Design the lower half of a 46 mm ball on which a camera head is aimed by hand. Datum: the ball's centre, z up, x toward the foot's tail.

The upper half meets it at z = 0. A steel liner bonded in that half hangs down to z = −2, 43.7 mm outside and 42.1 mm inside, and must centre the two halves, which are glued to each other and to the liner. Below, a stem's end face lies at z = −15.5. Its bore is 7.6 mm with a flat 3 mm from the axis on the x side, and another part fills that bore from z = −21 down. An ST2.9 screw comes up the axis and ends at z = −10.5. It holds the whole stand together, and the ball must not turn on the stem.

The head's rubber ring slides over the outside as far down as z = −10 and passes on 0.14 N m. White, indoors, 60,000 a year.

The outside stays a true sphere well past z = −10, then ends in a flat at −15.5 with a 2 mm edge. I mould it in white ABS with a 1.5 mm wall, parted at the equator, where the seam lies anyway.

The rim is thinned to 1 mm, so the steel liner slips inside it and centres the halves. The ledge below lies at z = −2.3, 0.3 mm short of the liner, so the halves meet first.

A spigot 7.3 mm across, with a flat, keys the ball in the stem. It ends at z = −20.6, 0.4 mm clear of the part below, so the screw clamps the stem. The screw's hole is 2.1 mm at the spigot's end and runs up through a boss to z = −8, which gives the screw 10 mm of plastic. The core forms it from above, so it widens upward. Six ribs, 0.8 mm thick at the top, tie the boss to the wall. With their draft they reach 0.9 mm at the floor, about 60% of the wall, which is what ABS allows. Ribs of 1.1 mm would reach 1.2 mm there, 80% of the wall, and could leave sink marks on the white outside.

The model, in build123d:

```python
"""Lower ball. Its origin is the ball's centre."""

import math
from build123d import *

BALL_R, BALL_Z = 23, 30
DRAFT = 0.6
PLAY = 0.15  # a side, between mouldings and where glue goes
RIB = 0.8  # at the top; with draft 0.9 at the floor, about 60% of the wall, against sink marks
STEM_Z1 = 14.5
STEM_BORE, STEM_FLAT, SPIGOT_Z, SPIGOT_GAP = 7.6, 3, 9, 0.4  # the spigots stand apart, so that the screw clamps the stem
STAND_PILOT = 2.1
BALL_EDGE, BALL_SEAM = 2, 0.15
BALL_WALL = 1.5
SKIN = 1
DOME_SKIRT = 2
DOME_PLAY = 0.3
BALL_BOSS_R, BALL_BOSS_Z, BALL_RIBS = 3.1, 22, 6


def across(radius, x):
    """The other coordinate of a point on a circle."""
    return math.sqrt(radius**2 - x**2)


def keyed(less=0.0):
    """The stem's bore and the spigots in it: round, with one flat."""
    with BuildSketch() as section:
        Circle(STEM_BORE / 2 - less)
        with Locations((STEM_FLAT - less, 0)):
            Rectangle(STEM_BORE, STEM_BORE, align=(Align.MIN, Align.CENTER), mode=Mode.SUBTRACT)
    return section.sketch


bottom, inner, boss_top = STEM_Z1 - BALL_Z, BALL_R - BALL_WALL, BALL_BOSS_Z - BALL_Z
floor, seat, spigot_end = bottom + BALL_WALL, -DOME_SKIRT - DOME_PLAY, SPIGOT_Z + SPIGOT_GAP - BALL_Z
with BuildPart() as ribs:
    for k in range(BALL_RIBS):
        with BuildSketch(Plane.XY.offset(boss_top - 0.5)):
            with Locations(Rot(0, 0, (k + 0.5) * 360 / BALL_RIBS) * Pos(STAND_PILOT, 0)):
                Rectangle(BALL_R, RIB, align=(Align.MIN, Align.CENTER))
        extrude(amount=boss_top - floor, dir=(0, 0, -1), taper=-DRAFT)
    Sphere(inner + BALL_WALL / 4, mode=Mode.INTERSECT)
with BuildPart() as ball:
    with BuildSketch(Plane.XZ) as wall:
        with BuildLine():
            Line((0, bottom), (across(BALL_R, bottom), bottom))
            RadiusArc((across(BALL_R, bottom), bottom), (across(BALL_R, BALL_SEAM), -BALL_SEAM), -BALL_R)
            Polyline((across(BALL_R, BALL_SEAM), -BALL_SEAM), (BALL_R - BALL_SEAM, 0), (BALL_R - SKIN, 0), (BALL_R - SKIN - 0.05, seat), (across(inner, seat), seat))
            RadiusArc((across(inner, seat), seat), (across(inner, floor), floor), inner)
            Polyline((across(inner, floor), floor), (0, floor), (0, bottom))
        make_face()
        fillet(wall.vertices().group_by(Axis.Y)[0].sort_by(Axis.X)[-1], BALL_EDGE)
        fillet(wall.vertices().sort_by_distance((across(inner, floor), floor))[0], BALL_WALL / 2)
    revolve(axis=Axis.Z)
    with BuildSketch(Plane.XY.offset(floor)):
        Circle(BALL_BOSS_R)
    extrude(amount=boss_top - floor, taper=1)
    fillet(ball.edges().filter_by(GeomType.CIRCLE).filter_by(lambda edge: abs(edge.radius - BALL_BOSS_R) < 0.01), BALL_WALL / 4)
    add(ribs.part)
    extrude(Pos(0, 0, bottom) * keyed(PLAY), amount=bottom - spigot_end, dir=(0, 0, -1), taper=DRAFT)
    chamfer(ball.edges().group_by(Axis.Z)[0], 0.3)
    with BuildSketch(Plane.XY.offset(spigot_end)):
        Circle(STAND_PILOT / 2)
    extrude(amount=BALL_R, taper=-DRAFT, mode=Mode.SUBTRACT)

result = ball.part
```
